Two identical pins hold the lift cylinder of a pallet truck, one at each end, so 600 are needed a year.

Each passes through a pair of steel lugs and the cylinder's eye between them. From the middle of the pin, the lugs lie from 16 to 28.7 on each side, with reamed 25 mm holes. The eye is 31 wide with a bore of 25.05. The most the cylinder can push is 27.5 kN, when its relief valve is open. It rocks by about 1.5° one way and 2° back during a lift, and again as the forks come down, up to 500,000 times.

The pin must go in and out by hand from either side once the paint is on, and may not work loose. Greasing is not planned.

Bending decides here. Half the push acts at each lug's centre, 22.35 from the middle, against the half on the eye's 30 mm bush at 7.5: 13.75 kN × 14.85 mm = 0.2 kN·m. Over 1,525 mm³ that is 134 MPa. Shear adds only 28 MPa. Without a bush, the eye's bearing pressure would be 27,500 / (25 × 31) = 35 MPa.

42CrMo4, turned, hardened and ground, takes this load easily. The diameter is 24.95, a sliding fit in both lugs and bush.

A bare steel eye wouldn't last without grease: 500,000 lifts, at 3.5° going up and 3.5° coming down, would rub it over some 760 m at 35 MPa. Dry steel scores and wears under that, however hard the pin is. So the cylinder's maker is asked to bore both eyes to 28 and fit them with PTFE-lined bushes 25 × 28 × 30. These bear 27,500 / (25 × 30) = 37 MPa, and such a lining takes about 140 in slow rocking. The pin keeps its size.

There is no head. A groove of 23.9, 1.3 wide, near each end takes a standard circlip, so the pin can leave either way with one clip off. The grooves start 0.2 mm outside the lugs, where the pin carries no load, and 2.5 mm of steel stays beyond each. That makes 65.4 overall. The ends have 0.8 mm chamfers to find the holes.

CAD program (OpenSCAD, mm):

```openscad
// Ram pin.

$fn = 96;

T13 = 12.7;
RAM_LUG_Y = 16;
BIG_PIN_D = 25;
PIN_PLAY = 0.05;
PIN_END = 2.5;
PIN_CHAMFER = 0.8;
CIRCLIP_D = 23.9;  // DIN 471: groove
GROOVE_W = 1.3;

// A ground pin centred on z = 0, with a DIN 471 groove on each side of its grip.
module pivot_pin(d, grip) {
    r = (d - PIN_PLAY) / 2;
    groove = CIRCLIP_D / 2;
    end = grip / 2 + 0.2 + GROOVE_W + PIN_END;
    near = end - PIN_END - GROOVE_W;
    far = end - PIN_END;
    half = [
        [r, near], [groove, near], [groove, far], [r, far],
        [r, end - PIN_CHAMFER], [r - PIN_CHAMFER, end], [0, end]
    ];

    rotate_extrude()
        polygon(concat(
            half,
            [for (i = [len(half) - 1 : -1 : 0]) [half[i][0], -half[i][1]]]
        ));
}

pivot_pin(BIG_PIN_D, 2 * (RAM_LUG_Y + T13));
```
